When a cylinder rod is bolted to a cross block, it should find its own line first. A washer with a ball face is clamped with the rod; this part goes between that washer and the block.
- Datum: the block's flat face, in S355.
- The washer is 110 mm across, its ball radius is 150 mm, and its lowest point stays 3 mm off the block.
- Four M20 screws on a 50 mm circle pass through and may shift 5 mm in any direction.
- The part must slide on the block and let the washer tilt, until the screws clamp everything with 760 kN.
- Salt air.
- 160 a year.

It is a ring with a flat underside to slide on and a hollow ball face of 150 mm radius to tilt in. The screws reach 35 mm from centre and may move 5 mm, which sets the bore at 80 mm. The ball face ends at 108 mm, just inside the washer's edge, and a flat rim carries on to 120 mm.

Keeping the washer 3 mm off the block makes the ring 8.4 mm high at the bore and 13.1 mm at the rim. Clamping presses the ball face with 760 kN / 4,130 mm² = 184 MPa, so I choose tempered 42CrMo4. The wider underside brings that down to 121 MPa on the softer block.

Every face runs round one axis, so it is turned from hollow bar and parted off. Zinc plating keeps rust off.

CAD program (build123d, mm):

```python
"""Ball seat."""

import math
from build123d import *

ROD_PCD = 50
BALL_R = 150
BALL_D = 110
BALL_RISE = 3
ROD_FLOAT = 5
CROSSHEAD_HOLE_D = 20 + 2 * ROD_FLOAT


def on_ball(d):
    """A point of the ball's face, as (radius, height over the crosshead's face)."""
    return Vector(d / 2, BALL_RISE + BALL_R - math.sqrt(BALL_R ** 2 - d ** 2 / 4))


BALL_SEAT_D, BALL_SEAT_BORE, BALL_MOUTH = BALL_D + 10, ROD_PCD + CROSSHEAD_HOLE_D, BALL_D - 2

with BuildPart() as seat:
    with BuildSketch(Plane.XZ):
        inner, outer = on_ball(BALL_SEAT_BORE), on_ball(BALL_MOUTH)
        with BuildLine():
            RadiusArc(inner, outer, -BALL_R)
            Polyline(outer, (BALL_SEAT_D / 2, outer.Y), (BALL_SEAT_D / 2, 0), (inner.X, 0), inner)
        make_face()
    revolve(axis=Axis.Z)

result = seat.part
```
